On the roof of a model submarine's tower lies a round dummy hatch. This part is the rim round it, and should look like a machined fitting that a diver could grip.

- Stands on a flat, 2 mm thick roof, 42 mm wide at this place.
- One M2 x 8 screw comes up through the roof on the rim's axis, passes this part and pulls the hatch down. At least 4 mm of it must reach the hatch.
- The hatch is a disc 31.9 mm across and 8 mm high. At its top a lug, 9 mm wide and 3 mm thick, reaches 18.5 mm from the axis. Fillets of 2 mm radius join the lug's sides to the disc.
- The lug must lie in the rim and stop the hatch from turning far.
- Always wet in use, in fresh water, and handled.
- One a year.

One screw has to hold both hatch and rim, so the rim gets a floor for the hatch to clamp. At 1.5 mm the floor leaves 4.5 mm of the screw in the hatch.

Nearly all of the shape is round, so it is turned from 6061 aluminium, which stands fresh water bare and gives the machined look. The bore is 32 mm, 0.1 mm over the hatch. Outside, the rim tapers from 40 mm at the foot to 37 mm at the top, 9 mm up, and the hatch stands 0.5 mm proud.

The mill then cuts a 12 mm wide notch for the lug, with 1.5 mm free on each side of the lug, and 0.6 mm at its root, where the fillets reach into the notch. Sixteen grip notches, 0.8 mm deep at the foot, run out up the taper.

The model, in OpenSCAD:

```openscad
// Hatch ring.

$fn = 96;

EDGE = 0.3;  // half the bore's lead-in chamfer, and the gap under the lug
CLEAR = 2.2;  // clearance hole
RING_D = 40;
RING_TOP_D = 37;
RING_H = 9;
RING_FLOOR = 1.5;
HATCH_D = 32;
HATCH_H = 8;
RING_TICKS = 16;
TICK_W = 2;
TICK_DEPTH = 0.8;
TICK_R = RING_D / 2 + TICK_W / 2 - TICK_DEPTH;
LUG_T = 3;
LUG_NOTCH_W = 12;
LUG_Z = RING_FLOOR + HATCH_H - LUG_T;

module body() {
    rotate_extrude()
        polygon([
            [CLEAR / 2, 0],
            [RING_D / 2, 0],
            [RING_D / 2, RING_FLOOR],
            [RING_TOP_D / 2, RING_H],
            [HATCH_D / 2 + 2 * EDGE, RING_H],
            [HATCH_D / 2, RING_H - 2 * EDGE],
            [HATCH_D / 2, RING_FLOOR],
            [CLEAR / 2, RING_FLOOR]
        ]);
}

difference() {
    body();

    // grip notches
    for (i = [0 : RING_TICKS - 1])
        rotate([0, 0, (i + 0.5) * 360 / RING_TICKS])
            translate([TICK_R, 0, RING_FLOOR])
                cylinder(h = RING_H, d = TICK_W);

    // lug notch
    translate([RING_D / 4, -LUG_NOTCH_W / 2, LUG_Z - EDGE])
        cube([RING_D / 2, LUG_NOTCH_W, RING_H]);
}
```
